- Seals the outer door of a dish airlock that is flushed with nitrogen at about 0.3 kPa.
- It stays on the cabinet's flat face, round an opening of 150 × 176 mm with 6 mm corners. The opening's centre is 127 mm above the door's hinge line.
- The door is flat acrylic and stops 2.8 mm from that face. A window joint in it, 137 × 182 mm and centred on the opening, must stay inside the seal.
- The door's magnet begins 110 mm above the opening's centre.
- The user shuts the door with one hand at a handle 253 mm from the hinge line. The limit is 50 N, and hinge friction takes 7 N of it.
- The door is opened many times a day. Dishes and sleeves brush past the opening.
- Damp gas inside, room air outside, wiped with detergent or dilute bleach.
- 80 pieces a year.

A one-handed door leaves little force for its seal, so the gasket has to be soft and narrow. I cut it in one piece from 4 mm closed-cell EPDM sponge with an adhesive back. A closed frame has no butt joints to leak, and cutting from sheet needs no mould.

Shut to 2.8 mm, the sponge is squeezed by 1.2 mm, or 30%. At about 25 kPa a 4 mm wide band pushes back with 700 × 4 × 0.025 = 70 N. At the handle that is 70 × 127 / 253 = 35 N, or 42 N with the hinges. A 6 mm band would take about 53 N for the sponge alone and break the limit unless the magnet helped. Narrower than its thickness, the band would tend to fold over. The sponge's real stiffness is still to be tested.

The inside is 162 × 188 mm. That keeps the band 6 mm back from the opening's edge, where dishes brush past, and 3 mm outside the window joint above and below.

The model, in OpenSCAD:

```openscad
// Outer gasket.

$fn = 96;

SEAL_T = 4;
DOOR_SEAL_W = 4;
LOCK_OPENING = [150, 176];
eps = 0.01;

inside = [for (s = LOCK_OPENING) s + 12];
outside = [for (s = inside) s + 2 * DOOR_SEAL_W];

module rounded_rectangle(size, r) {
    offset(r = r)
        square([size[0] - 2 * r, size[1] - 2 * r], center = true);
}

module frame_of(outside, inside, thickness, radii) {
    difference() {
        linear_extrude(height = thickness)
            rounded_rectangle(outside, radii[0]);
        translate([0, 0, -eps])
            linear_extrude(height = thickness + 2 * eps)
                rounded_rectangle(inside, radii[1]);
    }
}

frame_of(outside, inside, SEAL_T, [6 + DOOR_SEAL_W, 6]);
```
